Four upright guides carry a height-adjustable plate above a moving slide; design one of them. The slide plate's top face is the datum. A top plate's underside is 454 mm above it. Both plates have a 25 mm H7 seat, 5 mm deep, with an M10 screw coming through its centre that reaches 23 mm past the seat's floor. A ball bushing of 25 mm bore runs on the guide between 91 and 353 mm above the datum.

At the drive's peak, the bushing loads each guide with 375 N sideways and at most 270 N m of tilt. It must be possible to hold the guide against turning while its screws are tightened. Air is damp, with splashes. Eight a year.

Ball bushings need a hard, round, ground surface, and damp air asks for a skin that doesn't rust. Linear shafting is sold like that, hardened, chromed and ground to g6, so I buy 25 mm bar and only work its ends.

It is cut to 454 + 2 x 5 = 464 mm, so that it bottoms in both seats and sets the plates' distance. Each end is tapped M10, 26 mm deep, for the 23 mm of screw.

Two flats, 22 mm across, take a spanner. They lie 2 to 14 mm above the slide plate, far below the bushing's lowest point at 91 mm. Flats and tapped hole make this the weakest section, about 1,400 mm³. Even the full 270 N m there gives 193 MPa, which hardened shafting bears.

The flats cut 1.5 mm deep, right through the chrome, and their bare steel would rust in the damp air. So they are degreased and get a coat of zinc-rich paint once the screws are tight, when the spanner can't scrape it off again.

The model, in OpenSCAD:

```openscad
// Post. Linear shafting that is sold chromed and then ground to g6; but for the flats, which get zinc-rich paint once the screws are tight, its skin is left as it comes.
//
// z = 0 is the post's lower end, 5 mm below the slide plate's top face.

$fn = 96;
eps = 0.01;

// M10
PITCH = 1.5;
TAP_DRILL = 8.5;

LEAD_IN = 0.5;
BEAM_TOP = 610;
PAD_T = 12;
BLOCK_H = 30;
RAIL_Z = BEAM_TOP + PAD_T;
PLATE_T = 20;
SLIDE_Z = RAIL_Z + BLOCK_H;
SLIDE_TOP = SLIDE_Z + PLATE_T;
POST_D = 25;
TOP_Z = 1126;
POST_SEAT = 5;
POST_FLATS = 22;
POST_FLAT_Z = [7, 19];
ROD_L = TOP_Z - SLIDE_TOP;
POST_L = ROD_L + 2 * POST_SEAT;
SIDES = [-1, 1];

module drilled(d, depth) {
    translate([0, 0, -depth])
        cylinder(d = d, h = depth + eps);
}

module tapped(d, depth) {
    drilled(d, depth);
    drilled(TAP_DRILL, depth + 3 * PITCH);
}

module rod(d, length) {
    r = d / 2;
    rotate_extrude()
        polygon([
            [0, 0],
            [r - LEAD_IN, 0],
            [r, LEAD_IN],
            [r, length - LEAD_IN],
            [r - LEAD_IN, length],
            [0, length]
        ]);
}

module tapped_rod(d, length, thread, depth) {
    difference() {
        rod(d, length);
        mirror([0, 0, 1])
            tapped(thread, depth);
        translate([0, 0, length])
            tapped(thread, depth);
    }
}

module post() {
    difference() {
        tapped_rod(POST_D, POST_L, 10, 26);
        for (s = SIDES)
            translate([s * (POST_FLATS / 2 + POST_D) / 2, 0, (POST_FLAT_Z[0] + POST_FLAT_Z[1]) / 2])
                cube([POST_D - POST_FLATS / 2, 2 * POST_D, POST_FLAT_Z[1] - POST_FLAT_Z[0]], center = true);
    }
}

post();
```
